In a bolted piezo transducer, the front piece carries the vibration from the ceramic rings into a steel sheet that radiates it into a bath. Design that piece. Heights count from the sheet.

- It is bonded with epoxy to the dry side of a 2 mm stainless sheet.
- The rings on top of it are 50 mm across with a 17 mm bore.
- A bolt, M14 x 1.5, passes through them, enters this part by 15.4 mm and is drawn up to 45 kN. This is done on the bench before bonding, so the part must be held against turning.
- The next transducer in the row stands 70 mm away.
- Height available: 39 mm.
- 104 W at 28 kHz, continuously; the sheet is at up to 70 °C.
- 2880 a year.

The front of such a stack should be light and the back heavy, so that most of the movement goes into the bath. That points to aluminium. The bolt's 45 kN asks for a strong one: over 14 mm of full thread, with three quarters of the cylinder bearing, the shear is 45 kN / (0.75 x π x 14 x 14 mm²) = 97 MPa, which 7075-T6 bears easily.

The foot is 66 mm across, for a large bond that still leaves 4 mm to the next one. Above a 5 mm rim it tapers to the rings' 50 mm, which it keeps for the last 14 mm. The height is 33 mm, chosen for resonance at 28 kHz once bonded; that is calculated and must be measured on a first stack.

The thread is 19 mm deep, so the bolt never bottoms. Two 6 mm holes in the side take a pin spanner.

At 2880 a year it is lathe work from bar. The rings' seat and the thread are cut in one chucking, so that the bolt presses the ceramic evenly.

The model, in CadQuery:

```python
"""Transducer horn."""

import cadquery as cq

HORN_D, HORN_LONG, HORN_RIM, HORN_NECK, HORN_TAPPED = 66, 33, 5, 14, 19  # bonded to the face, the stack has its parallel resonance at 28 kHz
RING_D = 50
PIN_KEY = 6
PIN_KEY_Z = 25
BOLT_D = 14

result = (
    cq.Workplane("XZ")
    .polyline([
        (0, 0),
        (HORN_D / 2, 0),
        (HORN_D / 2, HORN_RIM),
        (RING_D / 2, HORN_LONG - HORN_NECK),
        (RING_D / 2, HORN_LONG),
        (0, HORN_LONG),
    ])
    .close()
    .revolve(360, (0, 0, 0), (0, 1, 0))
    .faces(">Z")
    .workplane(origin=(0, 0, HORN_LONG))
    .hole(BOLT_D, HORN_TAPPED)
)

for x in (-RING_D / 2, RING_D / 2):
    pin = (
        cq.Workplane("YZ", origin=(x, 0, PIN_KEY_Z))
        .circle(PIN_KEY / 2)
        .extrude(PIN_KEY, both=True)
    )
    result = result.cut(pin)
```
